An infrared emitter and a receiver look sideways out of a robot vacuum to follow the wall, and this piece keeps dust off them. It fills a notch in the outer skirt, 16.2 mm wide and 9.1 mm high, open at the bottom and with upper corners of 3 mm radius. Take the datum at the middle of the notch's foot, on the outer face, which leans inward by 3.3° going up. The skirt is 2 mm thick. The chassis rim closes the notch's foot, level with the datum and 3.6 mm deep; the tongue that runs along this rim is left out for 9.6 mm to each side. Chassis stops stand 4.3 mm behind the datum, 9 mm to each side. The two eyes sit 4.5 mm up and 3.2 mm to each side, with their tips 5.8 mm back. Loads are only knocks from furniture. 30,000 are needed per year.

It has to pass infrared light and survive knocks, so I choose clear polycarbonate and injection mould it.

The face is 16 × 9 mm where it meets the flange, 0.1 mm clear of the notch at the sides and top, and is cut to the same 3.3° lean so that it lies flush. From 3 to 4.2 mm deep a flange spreads 1.5 mm beyond the face at the sides and top. It is caught between the skirt and the chassis stops, with 0.1 mm to spare at the stops and, at the skirt, from 1 mm at the foot to 0.4 mm at the top. It stands on the chassis rim and the notch's top keeps it down, so the window needs no screw.

A solid block about 4 mm thick would cool slowly and could distort the view. Two pockets behind the face, 6.2 × 6.4 mm at their mouths, leave about 1.4 mm in front of each eye. A web of 1.2 mm stays between them.

Without draft, the sides of the face and of the pockets could stick and scuff in the mould. So both taper by 1°, the face toward its front and the pockets toward their floors; over 3 mm this shifts each side by only 0.05 mm. The gap to the notch grows to 0.15 mm at the front, and the web to 1.3 mm at the pockets' floors. The face's foot also rises 0.05 mm off the rim toward the front, so the window can lean forward by 1°. That brings the top of the face out by 0.16 mm, and the flange still clears the skirt.

CAD program (CadQuery, mm):

```python
"""Wall window."""

import math
import cadquery as cq

RIGHT, LEFT = SIDES = (1, -1)
DRAFT = 1  # of the sides of the face and the pockets
SKIRT_LEAN = 3.3
WALL_WINDOW = (16, 9)
PORT_DEPTH, PORT_FLANGE = 3, (1.5, 1.2)  # skirt inserts: depth of the face; reach and thickness of the flange


def tan(degrees):
    return math.tan(math.radians(degrees))


def port_face(width, height, r, z):
    """Outline of the insert, square below and rounded above, in (x, y)."""
    return (
        cq.Workplane("XY", origin=(0, 0, z))
        .moveTo(-width / 2, 0)
        .lineTo(width / 2, 0)
        .lineTo(width / 2, height - r)
        .tangentArcPoint((width / 2 - r, height), relative=False)
        .lineTo(-width / 2 + r, height)
        .tangentArcPoint((-width / 2, height - r), relative=False)
        .close()
    )


def skirt_insert(size, r):
    """Fills a notch of the skirt; its z points outward, its y up."""
    width, height = size
    reach, thick = PORT_FLANGE
    face = port_face(width, height, r, -PORT_DEPTH).extrude(PORT_DEPTH, taper=DRAFT)
    outside = (
        cq.Workplane("YZ")
        .polyline([(0, 0), (height + 1, -(height + 1) * tan(SKIRT_LEAN)), (height + 1, 1), (0, 1)])
        .close()
        .extrude(width, both=True)
    )
    flange = port_face(width + 2 * reach, height + reach, r + reach, -PORT_DEPTH - thick).extrude(thick)
    return face.cut(outside).union(flange)


result = skirt_insert(WALL_WINDOW, 3)

pocket = cq.Sketch().rect(6.2, 6.4).vertices().fillet(1.8)
back = -PORT_DEPTH - PORT_FLANGE[1]
for s in SIDES:
    result = result.cut(
        cq.Workplane("XY", origin=(s * 3.7, WALL_WINDOW[1] / 2, back))
        .placeSketch(pocket)
        .extrude(-1.7 - back, taper=DRAFT)
    )
```
